Between a robot's tool flange and its gripper we need a connecting disc, 300 a year. Heights are from the flange's face, angles from its pin.

The flange is ISO 9409-1-125-6-M10: an 80 mm bore, six M10 threads 13 deep on 125 from 30°, and a 10 mm pin on the same circle that stands out 20 mm. The gripper's body is a tube, 160 outside and 150 inside, that starts at 16 mm. Three M10 tie screws on 124, at 60°, 180° and 300°, pull it on, and end 4 mm above the flange. A cable clamp with a foot of 42 × 14 and two M5 screws 29 apart sits on the rim at 150°.

Gripper and part weigh up to 40 kg, centred 270 mm out.

Everything here is round and centred on one axis, so the disc is turned from 6061 aluminium, which keeps weight off the wrist.

On the flange side a 6 mm pilot of 79.96 mm centres it in the bore. The pin only sets the angle, so its hole is 10.2 mm; a close hole would fight the pilot. On the other side a register of 149.9 mm centres the tube, which sits on a shoulder 16 mm up.

The full thickness there is 22 mm, so the tie screws hold in 18 mm of thread, a good length for aluminium. The load's 106 N m puts about 1.1 kN on the worst of them.

The six flange screws get seats 2.5 mm deep. M10 × 30 screws then reach 10.5 mm into the 13 mm threads.

At 150° a flat is milled 3 mm into the rim for the cable clamp. Its M5 threads pass on either side of the flange screw there.

The part in CadQuery (millimetres):

```python
"""Gripper adapter."""

import math
import cadquery as cq

THREAD_PITCH = {3: 0.5, 4: 0.7, 5: 0.8, 6: 1, 8: 1.25, 10: 1.5, 12: 1.75, 16: 2, 20: 2.5, 24: 3}
CLEARANCE = {3: 3.4, 4: 4.5, 5: 5.5, 6: 6.6, 8: 9, 10: 11, 12: 13.5, 16: 17.5, 20: 22, 24: 26}
COUNTERBORE = {5: 10, 6: 11, 8: 15, 10: 18, 12: 20, 16: 26, 24: 48}
SLIP = 0.04
FLANGE_BORE = 80
FLANGE_BOLTS_PCD, FLANGE_BOLTS_COUNT, FLANGE_BOLTS_M, FLANGE_BOLTS_START = 125, 6, 10, 30
FLANGE_PIN = [(FLANGE_BOLTS_PCD / 2, 0)]
GRIPPER_D = 160
SLEEVE_REGISTER = 149.9
ADAPTER_T = 16
REGISTER = 6
ADAPTER_SINK, ADAPTER_PIN_HOLE = 2.5, 10.2
TIE_BOLTS_PCD, TIE_BOLTS_COUNT, TIE_BOLTS_M, TIE_BOLTS_START = 124, 3, 10, 60
GRIP_SOCKET_ANGLE = 150
TOOL_CLAMP_LENGTH, TOOL_CLAMP_M, TOOL_CLAMP_SCREW_X = 42, 5, 14.5  # the cable clamp on the rim
TOOL_CLAMP_SEAT = 77  # how far its flat lies from the axis


def polar(r, angle):
    return r * math.cos(math.radians(angle)), r * math.sin(math.radians(angle))


def turned(profile):
    """A revolve about Z through (diameter, height) corners."""
    return cq.Workplane("XZ").polyline([(d / 2, z) for d, z in profile]).close().revolve(360, (0, 0), (0, 1))


def drill_point(d):
    return d / 2 / math.tan(math.radians(59))


def tap_drill(m):
    return round(m - THREAD_PITCH[m] + 0.01, 1)


def tapped(m):
    """A blind thread, two diameters deep, drilled three pitches deeper."""
    depth, core = 2 * m, tap_drill(m)
    bottom = depth + 3 * THREAD_PITCH[m]
    return turned([(0, 0), (m, 0), (m, -depth), (core, -depth), (core, -bottom), (0, -bottom - drill_point(core))])


TOOL_CLAMP_FACE = cq.Plane(
    origin=(*polar(TOOL_CLAMP_SEAT, GRIP_SOCKET_ANGLE), ADAPTER_T / 2),
    xDir=(*polar(1, GRIP_SOCKET_ANGLE + 90), 0),
    normal=(*polar(1, GRIP_SOCKET_ANGLE), 0),
)

top, pilot, register = ADAPTER_T + REGISTER, FLANGE_BORE - SLIP, SLEEVE_REGISTER
adapter = turned([(0, -REGISTER), (pilot - 2, -REGISTER), (pilot, 1 - REGISTER), (pilot, 0), (GRIPPER_D - 2, 0), (GRIPPER_D, 1), (GRIPPER_D, ADAPTER_T), (register, ADAPTER_T), (register, top - 1), (register - 2, top), (0, top)])
adapter = (
    adapter.copyWorkplane(cq.Workplane("XY", origin=(0, 0, top)))
    .polarArray(FLANGE_BOLTS_PCD / 2, FLANGE_BOLTS_START, 360, FLANGE_BOLTS_COUNT)
    .cboreHole(CLEARANCE[FLANGE_BOLTS_M], COUNTERBORE[FLANGE_BOLTS_M], ADAPTER_SINK)
    .pushPoints(FLANGE_PIN)
    .hole(ADAPTER_PIN_HOLE)
    .polarArray(TIE_BOLTS_PCD / 2, TIE_BOLTS_START, 360, TIE_BOLTS_COUNT)
    .hole(TIE_BOLTS_M)
)

clamp_flat = cq.Workplane(TOOL_CLAMP_FACE).rect(2 * TOOL_CLAMP_LENGTH, 2 * ADAPTER_T).extrude(5)
thread = tapped(TOOL_CLAMP_M).val()
clamp_threads = (
    cq.Workplane(TOOL_CLAMP_FACE)
    .pushPoints([(-TOOL_CLAMP_SCREW_X, 0), (TOOL_CLAMP_SCREW_X, 0)])
    .eachpoint(lambda loc: thread.moved(loc), useLocalCoordinates=True)
)
adapter = adapter.cut(clamp_flat).cut(clamp_threads)

result = adapter
```
